Brush motors on our washing robot are moved to tension a toothed belt, and this part carries the motor behind a fixed 3 mm plate. From the motor's axis: its face has four M4 threads on a 35 mm circle and a 22 mm pilot, 2 mm high. The plate has four upright slots for M4 screws, 22.5 mm to each side and 7 mm above and below, which allow 1 mm of travel up and 2 mm down. In front of the plate turns a belt pulley 36 mm across, and the screws must be reached beside it.

There is room for 57 mm of width, 22 mm above the axis and 24 mm below, under a cover whose upper corners are bevelled by 11 mm at 45°, measured inside. Belt pull peaks at about 230 N. 200 a year, one per motor.

The part has to lie flat against the fixed plate and slide on it, so nothing may stand proud. I make it a 54 × 41 mm plate of 5 mm 5052 aluminium, laser-cut, then countersunk, tapped and anodised.

Four countersunk M4 screws hold the motor, with their heads below the sliding face. A 22.2 mm hole centres the motor on its pilot. Four tapped M4 holes, 45 × 14 mm apart, take the clamping screws from the front. At 23.6 mm from the axis their 7.6 mm heads pass the pulley's 18 mm radius by 1.8 mm, so a key reaches them with the belt in place. The 5 mm thickness gives those threads more than one diameter in aluminium.

All four corners are cut by 10.5 mm. The upper two need it to pass under the cover's bevels at full travel; with the lower two alike, the plate fits either way up.

The model, in build123d:

```python
"""Motor slide. Carries the brush motor behind the drive plate. Its four screws lie beside pulley and belt, where a key reaches them"""

from build123d import *

MOTOR_PCD = 35
MOTOR_PILOT = 22
SLIDE = (54, 41, 5)
SLIDE_PITCH = (45, 14)
CLEAR = {3: 3.4, 4: 4.5, 5: 5.5, 6: 6.6, 8: 8.4}
SUNK_M4 = 9

with BuildPart() as part:
    with BuildSketch() as sketch:
        Rectangle(*SLIDE[:2])
        chamfer(sketch.vertices(), 10.5)
        Circle(MOTOR_PILOT / 2 + 0.1, mode=Mode.SUBTRACT)
        with GridLocations(*SLIDE_PITCH, 2, 2):
            Circle(4 / 2, mode=Mode.SUBTRACT)
    extrude(amount=SLIDE[2])
    with Locations((0, 0, SLIDE[2])), PolarLocations(MOTOR_PCD / 2, 4, 45):
        CounterSinkHole(CLEAR[4] / 2, SUNK_M4 / 2, counter_sink_angle=90)

result = part.part
```
